This arm carries one ducted rotor pair of a drone and takes its leads inboard. Two a year.

Measure from the duct's axis, outboard positive, with the duct upright.
- Root clamps, 20 mm wide, at −1,065 and −880 mm, gripping sleeves of 45.3 mm bore.
- Motor clamps, bore 45 mm, at 62, −62 and −207 mm. Each has a 4 mm locating pin in the arm's top.
- Duct collars, bore 45.3 mm, from 317 to 383 mm on both sides of the axis. An M5 bolt passes vertically through the outer one at 358 mm.
- A 5 mm pin stands up in the inner root clamp. It must hold the duct leaned by 9°: seen from the hub, the pin enters 9° to the right of the duct's straight-down line.
- Two lead bundles enter between the last motor clamp and the inner collar, each through a liner 24.6 mm across.

Thrust is at most 275 N, upward at the duct's axis. Outdoor use.

The clamps and collars call for a round 45 mm outside, and the leads want a hollow middle. So the arm is drawn 6061-T6 tube, sawn to 1,490 mm and anodised black.

The wall is 2 mm. Bending is worst at the outer root clamp's edge, 870 mm from the thrust: 275 × 870 / 2,781 mm³ = 86 MPa, about a third of yield.

The two lead holes are 25 mm, at −288 mm. They are the largest cuts, so they sit at the sides, on the neutral axis, where they take under a tenth of the tube's bending stiffness. At top and bottom they would take most of it.

The pin holes have 0.2 mm of play and go through one wall only. A drilling jig sets the 9° between the root pin's hole and the motor clamps' holes. The bolt hole is 5.1 mm, through both walls.

The part in build123d (millimetres):

```python
"""Right-hand arm."""

from functools import cache
from build123d import *

REACH = 1215  # hub to duct axis
CANT = 9  # each duct leans about its arm, neighbours in opposite senses, for yaw
ARM_D, ARM_WALL = 45, 2
ARM_START, ARM_TIP = 110, 385  # inner end from the hub, outer end from the duct axis
ROOT_STATIONS = (150, 335)
ROOT_DOWEL_D = 5
LEAD_HOLE_X = -288
LEAD_HOLE_D = 25
COLLAR_BOLT_X, COLLAR_BOLT_HOLE = 358, 5.1  # drilled through collar and arm at once, with the duct centred on a gauge
CLAMP_STATIONS = (62, -62, -207)
CLAMP_DOWEL_D = 4


def arm_holes(cant):
    """Place and size of each hole through one wall of an arm, whose origin is on the duct's axis."""
    around = lambda x, angle: Pos(x, 0, 0) * Rot(angle, 0, 0) * Pos(0, 0, ARM_D / 2)
    return [(around(ROOT_STATIONS[0] - REACH, 180 - cant), ROOT_DOWEL_D + 0.2),
            *((around(x, 0), CLAMP_DOWEL_D + 0.2) for x in CLAMP_STATIONS),
            *((around(LEAD_HOLE_X, angle), LEAD_HOLE_D) for angle in (90, -90)),
            *((around(COLLAR_BOLT_X, angle), COLLAR_BOLT_HOLE) for angle in (0, 180))]


def arm(cant):
    with BuildPart() as tube:
        with BuildSketch(Plane.YZ.offset(ARM_START - REACH)):
            Circle(ARM_D / 2)
            Circle(ARM_D / 2 - ARM_WALL, mode=Mode.SUBTRACT)
        extrude(amount=REACH - ARM_START + ARM_TIP)
        for place, size in arm_holes(cant):
            with Locations(place):
                Hole(size / 2, ARM_D / 4)
    return tube.part


@cache
def make_right_hand_arm():
    return arm(CANT)


result = make_right_hand_arm()
```
